A swivel hook hangs by a stainless nut above a stainless drum. This part lies between them and lets the nut turn under load without the two steels seizing.

- Load: 4.9 kN, spread by the nut's face. The nut is 25 mm across with two flats at 22 mm, and its 0.4 mm chamfer leaves the face 24.2 mm across.
- Seat: a spot face 25.4 mm in diameter and 1 mm deep, with an 18.6 mm hole in its middle. The nut must stay clear of the drum's top, which is level with the spot face's rim.
- An 18 mm threaded shank passes through and turns with the nut.
- It goes in from the side, through a gap 28 mm wide.
- Salt water, no seal, a little oil at best.
- 2,000 a year.

Stainless rubbing on stainless galls, so the ring between them has to be another metal. Phosphor bronze runs well on steel and stands salt water. The nut bears on about 173 mm², so the pressure is 4,900/173 = 28 MPa, modest for slow turning.

It is a flat ring, 25 outside and 18.6 inside. That leaves 0.2 mm round its rim in the spot face and 0.3 mm round the shank. At 1.5 mm thick it stands 0.5 mm above the drum, so the nut stays clear of the drum.

A flat ring needs no tooling: it is laser cut from sheet and tumbled to take off the burrs that would score the nut.

The model, in CadQuery:

```python
"""Thrust washer."""

import cadquery as cq

SHANK_D = 18
THREAD_HOLE = SHANK_D + 0.6
NUT_D = 25
WASHER_T = 1.5

washer = (
    cq.Workplane("XY")
    .circle(NUT_D / 2)
    .circle(THREAD_HOLE / 2)
    .extrude(WASHER_T)
)

result = washer
```
